- Moves a torch carriage along a toothed rack when a knob is turned. Each machine has two carriages, so 2,000 a year.
- Rack: module 1, 20° pressure angle, at least 7 mm wide at the pitch line, which lies 7.2 mm from this part's axis.
- Carriage: the rack's middle is the datum. A slot 8 mm wide is centred on it. A 17 mm pocket opens to one side; on the other an 8 mm hole runs to a face 24 mm away.
- Knob: 8 mm bore, 24 mm deep, starting just outside that face. Its M5 set screw sits 34 mm from the datum.
- Hand torque up to 1 N m, with occasional use.
- One turn should move the carriage roughly 45 mm.
- Workshop air, no regular oiling.

Forty-five millimetres a turn with module 1 means 14 teeth, which give 44 mm. That few teeth would be undercut at the root, so I shift the profile by 0.2; this also gives the 7.2 mm to the rack's pitch line.

Teeth and shaft are one piece, turned from free-cutting steel and hobbed, then zinc-plated. With no joint between them, nothing can slip. Over the tips it is 16.4 mm and passes through the 17 mm pocket. The teeth are 7.4 mm wide, free in the 8 mm slot.

The shaft, 7.95 mm, runs in the carriage and ends 46 mm from the datum, inside the knob. A flat from 29 mm onward takes the set screw at 34 mm, so the knob cannot turn on the shaft. At 1 N m the teeth carry 143 N, about 70 MPa at the root.

The model, in CadQuery:

```python
"""Feed pinion."""

from math import acos, cos, degrees, pi, radians, sin, tan
import cadquery as cq

BREAK = 0.3  # chamfer on turned edges
RUN = 0.05  # play of a pilot or a light journal
PRESSURE_ANGLE = 20
FEED_MODULE = 1
FEED_TEETH = 14
FEED_SHIFT = 0.2
FEED_BACKLASH = 0.1
SLIT = 8
FEED_SHAFT = 8
FEED_PINION = [(FEED_MODULE * (FEED_TEETH + 2 + 2 * FEED_SHIFT), -3.5, SLIT / 2 - 0.1), (FEED_SHAFT - RUN, SLIT / 2 - 0.1, 46)]
FEED_FLAT, FEED_FLAT_FROM = 3.2, 29  # from the axis and from the rack's middle


def polar(r, angle):
    return r * cos(radians(angle)), r * sin(radians(angle))


def tooth_gap(module, teeth, z, height, backlash, shift=0):
    """One gap of an involute wheel, centred on +x, from height z up."""
    pitch_r, alpha = module * teeth / 2, radians(PRESSURE_ANGLE)
    base, root, tip = pitch_r * cos(alpha), pitch_r + (shift - 1.25) * module, pitch_r + (shift + 1.2) * module
    thick = module * (pi / 2 + 2 * shift * tan(alpha)) - backlash

    def flank(r, hand):
        roll = acos(min(base / r, 1))
        return polar(r, hand * degrees(pi / teeth - thick / 2 / pitch_r - tan(alpha) + alpha + tan(roll) - roll))

    middle = (base + tip) / 2
    return (
        cq.Workplane("XY", origin=(0, 0, z))
        .moveTo(*flank(root, -1))
        .lineTo(*flank(base, -1))
        .threePointArc(flank(middle, -1), flank(tip, -1))
        .lineTo(*flank(tip, 1))
        .threePointArc(flank(middle, 1), flank(base, 1))
        .lineTo(*flank(root, 1))
        .close()
        .extrude(height)
    )


(head_d, start, end), (shaft_d, _, top) = FEED_PINION
head_r, shaft_r = head_d / 2, shaft_d / 2

pinion = (
    cq.Workplane("XZ")
    .polyline([
        (0, start),
        (head_r - BREAK, start),
        (head_r, start + BREAK),
        (head_r, end - BREAK),
        (head_r - BREAK, end),
        (shaft_r, end),
        (shaft_r, top - BREAK),
        (shaft_r - BREAK, top),
        (0, top),
    ])
    .close()
    .revolve(360, (0, 0), (0, 1))
)

gap = tooth_gap(FEED_MODULE, FEED_TEETH, start, end - start, FEED_BACKLASH, FEED_SHIFT)
for k in range(FEED_TEETH):
    pinion = pinion.cut(gap.rotate((0, 0, 0), (0, 0, 1), (k + 0.5) * 360 / FEED_TEETH))

flat = cq.Workplane("XY").box(5, 10, 30, centered=(False, True, False)).translate((FEED_FLAT, 0, FEED_FLAT_FROM))

result = pinion.cut(flat)
```
